A squeegee trails behind a cleaning robot on two parallel links, one above the other. This part hangs them from the chassis, whose underside is 183 mm above the floor.

Measured rearward from the drive axle and up from the floor, the links pivot at (22, 101) and (22, 123) on 8 mm pins. Each link is 100 mm long, 18 mm high and 135 mm wide over its bushes. At work the far ends hang 25 mm lower than the pivots.

A hard pull on the robot's handle can rear it onto the squeegee, with 500 N upward at the links' far ends. The upper link must then be stopped once its far end has risen 47 mm, or the lift actuator is crushed. That actuator passes upward on the centreline through a chassis opening 28 mm wide, from 32 to 72 mm behind the axle.

An axle beam lies below, top face at 74 mm, with screw heads up to 82 mm. Wet surroundings; 1,000 a year.

Both links need a bearing point on each side, so the hanger is an inverted channel: 3 mm S235, laser-cut and folded, with cheeks 137 mm apart inside. That leaves 1 mm beside each bush. The pin holes are 8.2 mm and reamed after bending, so that they line up across both cheeks.

The stop is a third cross pin of the same size, at (42.5, 141), above the upper link. It meets the link 24 mm from its pivot, so it takes about 500 × 100 / 24 = 2.1 kN. Half of that on each cheek gives 1,040 / (3 × 8) = 43 MPa of bearing pressure.

The cheeks end 90 mm above the floor, clear of the beam's screws. The web has a notch 30 mm wide, open to the rear, where the actuator passes. Four M5 screws hold it to the chassis, and powder coat protects it. The pin holes are plugged while it is coated, since 0.1 mm of powder on their walls would take up all 0.2 mm of the pins' play. The pins go in with waterproof grease, which guards the bare walls against rust.

CAD program (build123d, mm):

```python
"""Link hanger."""

import math
from build123d import *

CHASSIS_LOW = 183
LINK_L = 100
LINK_W = 18
CHEEK_Y = 70
PIN_D = 8
SQUEEGEE_PIVOTS, SQUEEGEE_DROP, SQUEEGEE_LIFT = [(22, 101), (22, 123)], 25, 45
HANGER_SCREWS, DECK_HANGER_SCREWS = ([(x, s * 56) for x in places for s in (-1, 1)] for places in ((-35, 20), (-226, -204)))
STOP_RISE, STOP_REACH = SQUEEGEE_LIFT + 2, 24
STOP_SLANT, STOP_OFFSET = math.asin((STOP_RISE - SQUEEGEE_DROP) / LINK_L), (LINK_W + PIN_D) / 2
REARING_STOP = (SQUEEGEE_PIVOTS[1][0] + STOP_REACH * math.cos(STOP_SLANT) - STOP_OFFSET * math.sin(STOP_SLANT),
                SQUEEGEE_PIVOTS[1][1] + STOP_REACH * math.sin(STOP_SLANT) + STOP_OFFSET * math.cos(STOP_SLANT))
X, Y, Z = Vector(1, 0, 0), Vector(0, 1, 0), Vector(0, 0, 1)
CUT, KEEP = Mode.SUBTRACT, Mode.INTERSECT
FAR = 900


def bores(points, way, d, depth):
    add([Solid.make_cylinder(d / 2, depth, Plane(at, z_dir=way)) for at in points], mode=CUT)


def on(points, z):
    return [(x, y, z) for x, y in points]


def side_view(y):
    """A sketch plane with x and z as its axes; it extrudes toward -y."""
    return Plane.XZ.offset(-y)


def bent(points, t, way, reach, radius=1):
    """Sheet of thickness t along a centre line, bent at a radius of so many t. It runs along way between the two values of reach."""
    line = [Vector(p) for p in points]
    runs = [(b - a).normalized() for a, b in zip(line, line[1:])]
    mitres = [Z.cross(a + b) / (1 + a.dot(b)) * (t / 2) for a, b in zip(runs[:1] + runs, runs + runs[-1:])]
    plane = Plane.YZ.offset(reach[0]) if way.X else side_view(reach[0]) if way.Y else Plane.XY.offset(reach[0])
    with BuildPart() as sheet:
        with BuildSketch(plane) as edge:
            Polygon(*[p - m for p, m in zip(line, mitres)], *[p + m for p, m in zip(line, mitres)][::-1], align=None)
            for p, m, a, b in zip(line[1:], mitres[1:], runs, runs[1:]):
                inward = m if a.cross(b).Z > 0 else -m
                fillet(edge.vertices().sort_by_distance(p + inward)[0], radius * t)
                fillet(edge.vertices().sort_by_distance(p - inward)[0], (radius + 1) * t)
        extrude(amount=reach[1] - reach[0], dir=way)
    return sheet.part


def side_outline(points, radius):
    """A rounded outline in x and z that runs right across."""
    with BuildPart() as outline:
        with BuildSketch(side_view(300)) as edge:
            Polygon(*points, align=None)
            fillet(edge.vertices(), radius)
        extrude(amount=600, dir=-Y)
    return outline.part


def across(points, y):
    return [(x, y, z) for x, z in points]


def cheeks(web, tip, outline, pins):
    """A channel whose two cheeks carry link pins."""
    with BuildPart() as channel:
        add(bent([(-CHEEK_Y, tip), (-CHEEK_Y, web), (CHEEK_Y, web), (CHEEK_Y, tip)], 3, X, (-FAR, FAR)))
        add(side_outline(outline, 6), mode=KEEP)
        bores(across(pins, -80), Y, PIN_D + 0.2, 160)
    return channel.part


with BuildPart() as hanger:
    add(cheeks(CHASSIS_LOW - 1.5, 80, [(-45, 200), (-45, 160), (6, 90), (36, 90), (53, 130), (53, 200)], SQUEEGEE_PIVOTS + [REARING_STOP]))
    with BuildSketch(Plane.XY.offset(CHASSIS_LOW)):  # the actuator passes
        with Locations((56, 0)):
            RectangleRounded(44, 30, 8)
    extrude(amount=-3, mode=CUT)
    bores(on(HANGER_SCREWS, CHASSIS_LOW), -Z, 5.5, 3)

result = hanger.part
```
